- Keeps a stainless valve stem straight as it slides 2.5 mm; 25,000 strokes, greased, in air.
- Datum: top of the ring hub it rests on, 14.95 across.
- Stem: 6.30 diameter. With the valve open, a 7.9 shoulder on it rises to 11.1 below datum. With the valve shut, two flats cut its round section from 0.6 above.
- Below datum the stem runs inside a bellows of 8.4 inner diameter, which must not rub.
- A weld on a 12.7 lip stands 0.8 above datum and must stay free.
- Bonnet: 15 mm bore round the hub, closed by a shoulder 3.4 above datum with a 13 mm hole. The bonnet's clamping force must not pass through this part.
- Needed: 4,000 a year.

Stainless sliding on stainless tends to gall, so the guide is phosphor bronze, turned from bar with a reamed 6.35 mm bore. That gives the stem 0.05 mm play.

Most of the guiding length goes down inside the bellows, where it adds no height. The sleeve is 7.9 mm outside, 0.25 mm clear of the folds, and 9 mm long, 2.1 mm short of the stem's shoulder. With the flange the bore is 12.2 mm long. When the valve is shut, 9.6 mm of it still holds the round stem.

The flange is 14.95 mm across and 3.2 mm thick in a 3.4 mm space. The 0.2 mm float keeps the clamping force off it. A recess of 13.3 × 1.3 mm clears the weld, by 0.3 mm at the side and 0.5 mm above.

The part in build123d (millimetres):

```python
"""Guide bushing."""

from build123d import *

PLAY, EDGE = 0.05, 0.3
BUSH_BORE = 6.35
BUSH_L = 9
BUSH_FLANGE_T = 3.2
WELD_ROOM_D, WELD_ROOM_H = 13.3, 1.3
BONNET_BORE = 15
CORE_D = 7.9


def half_section(*points):
    """The face to revolve about Z, from (diameter, height) corners."""
    return Face(Wire.make_polygon([(d / 2, 0, z) for d, z in points]))


def rims(part, diameter):
    """A part's round edges of one diameter, from the bottom up."""
    return part.edges().filter_by(GeomType.CIRCLE).filter_by(lambda e: abs(2 * e.radius - diameter) < 0.01).sort_by(Axis.Z)


flange = BONNET_BORE - PLAY
with BuildPart() as bushing:  # its sleeve reaches down inside the bellows
    revolve(half_section((BUSH_BORE, -BUSH_L), (CORE_D, -BUSH_L), (CORE_D, WELD_ROOM_H), (WELD_ROOM_D, WELD_ROOM_H), (WELD_ROOM_D, 0),
                         (flange, 0), (flange, BUSH_FLANGE_T), (BUSH_BORE, BUSH_FLANGE_T)))
    chamfer([rims(bushing, CORE_D)[0], rims(bushing, flange)[-1]], EDGE)

result = bushing.part
```
